Light gets in beside the pivot of a dark box's visor, and a small seal has to stop it there. The datum is the pivot's axis, in the plane of the visor's lip when shut; x runs outward along the lip.

The hole to fill lies under the lip. It is bounded by the pivot's discs, all of 38 mm radius, of which the hub beside the cheek turns with the visor, and by the end of the lip's own seal at x = 62. Sideways it is 22.3 mm from the fixed wall, which carries the seal, to the visor's cheek. The lip's own seal is squeezed by 1.2 mm when the visor is down, and yours shouldn't hold it up.

The visor swings through 113 degrees and rubs on the seal. It must still move with a light pull. One on each side, 80 a year.

The visor's parts move past it, and sheet metal places them only roughly. Soft black foam, a little too large every way, closes the gap and adds hardly any drag. A plain block, cut from sheet and glued to the wall, is enough.

Along the lip it runs from x = 35 to 62.5 mm, 27.5 mm in all. It presses 3 mm into the hub and 0.5 mm against the lip's seal. The larger squeeze goes to the hub because that side rubs and wears. The block is pushed against the lip's seal as it is glued on, so a block cut 0.6 mm short leaves no slit there and still presses 2.4 mm into the hub.

Across, it is 24.5 mm for a gap of 22.3, so it presses 2.2 mm on the cheek. An overlap of 0.5 mm would be too little: soft foam of this width is cut only to about 0.6 mm, and the sheet metal adds its own error, so a slit of some tenths could stay open beside the cheek and let light in. With 2.2 mm, 1.6 mm is left for the sheet metal. The foam gives by 9% here, less than at the hub, so the drag stays small.

It is 10 mm thick and stands 1.2 mm above the lip's plane, the same squeeze as the lip's seal, so the two are level where they join. The lip swings down about the pivot, so it meets this block first and the far end of its own seal last. At its lower edge the round hub has drawn back by only 1 mm, and the block still presses on it by 2 mm.

The part in FreeCAD (millimetres):

```python
"""Pivot seal. Closes the gap under the lip from the hub to the lip seal; x = -radius along the sloping edge."""

import FreeCAD as App
import Part
from FreeCAD import Vector

HALF_W = 470
SHEET = 1.5
WALL_IN = HALF_W - SHEET
EAR_R = 38
VISOR_T = 1.2
VISOR_IN = 445
VISOR_OUT = VISOR_IN + VISOR_T
FLANGE_START = 62
WIPER_SQUEEZE = 0.5
LIP_SQUEEZE = 1.2
PIVOT_SEAL_T, PIVOT_SEAL_SQUEEZE = 10, 3
CHEEK_SQUEEZE = 2.2  # takes up the foam's cutting error of 0.6 and the sheet metal's own


def block(x, y, z):
    """A box between two values on each axis."""
    return Part.makeBox(abs(x[1] - x[0]), abs(y[1] - y[0]), abs(z[1] - z[0]), Vector(min(x), min(y), min(z)))


PIVOT_SEAL_W = WALL_IN - VISOR_OUT + CHEEK_SQUEEZE

seal = block((-FLANGE_START - WIPER_SQUEEZE, PIVOT_SEAL_SQUEEZE - EAR_R), (-PIVOT_SEAL_W / 2, PIVOT_SEAL_W / 2), (LIP_SQUEEZE - PIVOT_SEAL_T, LIP_SQUEEZE))

result = seal
Part.show(result)
```
